- Closes an electronics case and carries its power switch.
- Datum: middle of the case's open top, which measures 86 x 90 mm outside, with 1.6 mm walls and 3 mm corner radii.
- The case has holes for M2.3 screws at x ±40, y ±42.
- A post stands at the +x wall, from x 38 to 43, 8 mm wide about y 14, and rises past the lid. Wires 3.9 mm thick lie on its inner face, with a 1 mm tie round both. The lid must come off without undoing them.
- Switch: snap-in rocker, cut-out 19.4 x 22 mm, rim 21 x 24 mm. Free room below it lies between y -43 and -13.
- Three warm motor drivers sit under the area round y 14; air enters through a side wall of the case.
- Students press the switch daily.
- 20 a year.

A flat plate, 86 x 90 x 1.6 mm, does the job; its thickness also suits the switch's snap wedges. It is PETG, printed on its top face with the lips up, so it needs no supports and the cut-out gets sharp corners.

Lips 2 mm deep and 1.2 mm thick run inside the walls with 0.3 mm of play. They place the lid before its four screws go in, and stop short of the corners to clear the screw bosses.

The switch sits at x 15, y -28, over the free room. Seven slots, 26 x 2 mm, lie above the drivers, so warm air leaves at the top: about 360 mm² in all.

At the post, a notch 10.5 mm deep and 11.2 mm wide is open to the edge. It leaves 0.6 mm round the post, wires and tie, so the lid lifts straight off.

The model, in CadQuery:

```python
"""Case lid. Its underside lies on z = 0. The notch clears the post, the wires and their tie, so it lifts off without undoing them."""

import cadquery as cq

LEGS = (1, 2, 3)
SIDES = (-1, 1)
M23_CLEAR = 2.7
LEAD_IN = 0.4  # chamfer of the top face's outer edge, which lies on the printer's bed
TIE_T = 1
CASE_L = 86
CASE_W = 90
CASE_WALL = 1.6
CASE_BOSS = 6
UNO_Y = 14
VENT_L = 26
VENT_W = 2
VENT_PITCH = 6
VENTS = 7
LIP_W, LIP_H, LID_PLAY = 1.2, 2, 0.3
POST_W = 8
POST_T = 5
BAY_Y = -28  # middle of the free room below the switch
ROCKER_X = 15
ROCKER_CUT = (19.4, 22)
WIRE_D = 1.3
HARNESS_T = len(LEGS) * WIRE_D  # the wires on the post lie three deep, one layer for each leg of the robot that the case drives
LID_SCREWS = [(u * (CASE_L - CASE_BOSS) / 2, v * (CASE_W - CASE_BOSS) / 2) for u in SIDES for v in SIDES]

lip_l, lip_w = (size - 2 * (CASE_WALL + LID_PLAY) for size in (CASE_L, CASE_W))
lid = (
    cq.Workplane("XY")
    .box(CASE_L, CASE_W, CASE_WALL, centered=(True, True, False))
    .edges("|Z")
    .fillet(CASE_BOSS / 2)
    .faces(">Z")
    .edges()
    .chamfer(LEAD_IN)
)

# a lip along each wall places it
lip = (
    cq.Workplane("XY")
    .rect(lip_l, lip_w)
    .rect(lip_l - 2 * LIP_W, lip_w - 2 * LIP_W)
    .extrude(-LIP_H)
    .cut(cq.Workplane("XY").pushPoints(LID_SCREWS).rect(2 * CASE_BOSS, 2 * CASE_BOSS).extrude(-LIP_H))
)
lid = lid.union(lip).faces("<Z").edges().chamfer(LID_PLAY)

screws = cq.Workplane("XY").pushPoints(LID_SCREWS).circle(M23_CLEAR / 2).extrude(LIP_H, both=True)
# cut-out of a 21 x 24 rocker switch
rocker = cq.Workplane("XY").center(ROCKER_X, BAY_Y).rect(*ROCKER_CUT).extrude(LIP_H, both=True)
# air outlet, over the drivers
vents = (
    cq.Workplane("XY")
    .center(0, UNO_Y)
    .rarray(VENT_PITCH, 1, VENTS, 1)
    .slot2D(VENT_L, VENT_W, 90)
    .extrude(LIP_H, both=True)
)
notch = (
    cq.Workplane("XY")
    .center(CASE_L / 2, UNO_Y)
    .rect(2 * (POST_T + HARNESS_T + TIE_T + 2 * LID_PLAY), POST_W + 2 * (TIE_T + 2 * LID_PLAY))
    .extrude(LIP_H, both=True)
    .edges("|Z")
    .fillet(TIE_T)
)

result = lid.cut(screws).cut(rocker).cut(vents).cut(notch)
```
